- At the end of a lift's inner scissor arm, carries the roller on which the rear of the platform rests.
- Datum: the arm's middle plane. The arm is a tube, 40 mm wide and 60 mm high, bored 40.2 mm right through, like its other joints.
- Roller: plastic, 60 mm in diameter, 22 mm wide, 25.2 mm bore. Its inner face is 78.5 mm from the datum. It must turn freely and stay on.
- The roller runs in a channel whose web is 108.5 mm from the datum.
- Load: up to 4.4 kN on one roller, with the platform raised and the payload at its rear edge.
- Slow rolling, outdoors, no greasing.
- 400 a year.

The roller's middle stands 69.5 mm out from the arm's face, so this is a short cantilever. 4.4 kN bends it with 306 N·m. A 25 mm shaft all the way would see 200 MPa at the arm; at 40 mm it is 49 MPa, and that diameter also fills the arm's bore.

I turn it in one piece from stainless steel 1.4301. The thick part is 101.3 mm long. It passes through the arm and stands 3 mm out on the inner side, so it can be welded on both faces.

It ends 0.2 mm short of the roller in a shoulder. The 24.96 mm journal beyond is 22.4 mm long and ends in a circlip groove, so the roller has a little end play and can be changed without cutting a weld. The tip stays about 4 mm clear of the channel's web. The journal is masked from paint. Bare S355 would rust there, outdoors under an ungreased roller, and could bind it; that is why the stub is stainless. It is welded to the arm with 309L filler, and the welds are painted with the arm. The steel's yield strength of about 190 MPa is ample for 49 MPa, though not for the 200 MPa of a plain 25 mm shaft. Against stainless, a circlip of plain spring steel would rust faster, so I ask its designer for the same 25 x 1.2 mm ring in stainless 1.4122.

The model, in FreeCAD:

```python
"""Long stub, of stainless steel 1.4301, because its journal stays bare.

Z points toward the roller; its zero is the stub's inner end, 23 mm inward of the arm's middle plane.
"""

import FreeCAD as App
import Part
from FreeCAD import Vector

LEAD_IN = 0.5
BOSS_D = 40
PIN_D = 25
RUN = 0.04
BUSH = (25, 28, 21.5, 35, 1.5)
BOSS_L = 46
EYE_W = BOSS_L + 2 * BUSH[4]
OUTER_Y = 245
INNER_Y = OUTER_Y - EYE_W - 0.5
LIFT_ROLLER_W = 22
LIFT_ROLLER_Y = 274


def turned(outside, edge=LEAD_IN):
    """A turned body along Z from 0: steps of (diameter, length) outside, with lead-ins at both ends."""
    steps, z = [], 0
    for d, length in outside:
        steps.append(Part.makeCylinder(d / 2, length, Vector(0, 0, z)))
        z += length
    body = steps[0].multiFuse(steps[1:]).removeSplitter()
    ends = [e for e in body.Edges if min(abs(e.CenterOfMass.z), abs(e.CenterOfMass.z - z)) < 1e-4]
    return body.makeChamfer(edge, ends)


CIRCLIPS = {20: (1.2, 19), 25: (1.2, 23.9)}  # DIN 471: thickness, groove


def clip_end(d, tail=2.5):
    """The steps of a circlip groove and the land beyond it."""
    return [(CIRCLIPS[d][1], CIRCLIPS[d][0] + 0.1), (d - RUN, tail)]


y = INNER_Y

stub = turned([(BOSS_D, LIFT_ROLLER_Y - 0.2 - y + BOSS_L / 2), (PIN_D - RUN, LIFT_ROLLER_W + 0.4), *clip_end(PIN_D)], edge=1)

result = stub
Part.show(result)
```
